Someone lying in bed has to find a lamp's pull chain in the dark and tug it. Design the handle at the chain's end.
- The chain has 3.2 mm beads. Its last bead carries a crimped sleeve, 4.6 across and 4 long, which the handle must rest on and hide.
- The chain hangs 15 mm from the wall, and the handle must not rub on it.
- After each pull the switch's spring lifts the handle again, so it may weigh 30 g at most.
- It should be heavy enough to keep the chain straight.
- It must take a 25 N tug.
- Bare hands, dry room, polished look. 2,000 a year.

A ball feels the same from every side, which suits a hand in the dark. At 18 across it leaves 6 between itself and the wall. In solid brass it weighs about 23 g (2,700 mm³ at 8.5 g/cm³), enough to straighten the chain and within the spring's 30 g.

It is turned from free-cutting bar and lacquered. The top is cut flat 7 above the centre, where the chain enters through a 3.5 hole. From below, a 5 mm bore runs up to a step 2 above the centre.

The 4.6 sleeve enters that bore and stops on the step, so no screw or glue is needed and the sleeve ends well inside the ball. The step overlaps the sleeve on about 7 mm², so a 25 N tug presses it with only 3.6 MPa.

The model, in OpenSCAD:

```openscad
// Pull ball. The step in its bore sits on a sleeve crimped to the last bead.

$fn = 96;

CHAIN_HOLE = 3.5;
PULL_D = 18;
PULL_TOP = 7;
PULL_BORE = 5;
PULL_STEP = 2;

module ball() {
    difference() {
        intersection() {
            sphere(d = PULL_D);
            translate([-PULL_D, -PULL_D, PULL_TOP - 2 * PULL_D])
                cube(2 * PULL_D);
        }
        cylinder(d = CHAIN_HOLE, h = 2 * PULL_D, center = true);
        translate([0, 0, PULL_STEP - PULL_D])
            cylinder(d = PULL_BORE, h = PULL_D);
    }
}

ball();
```
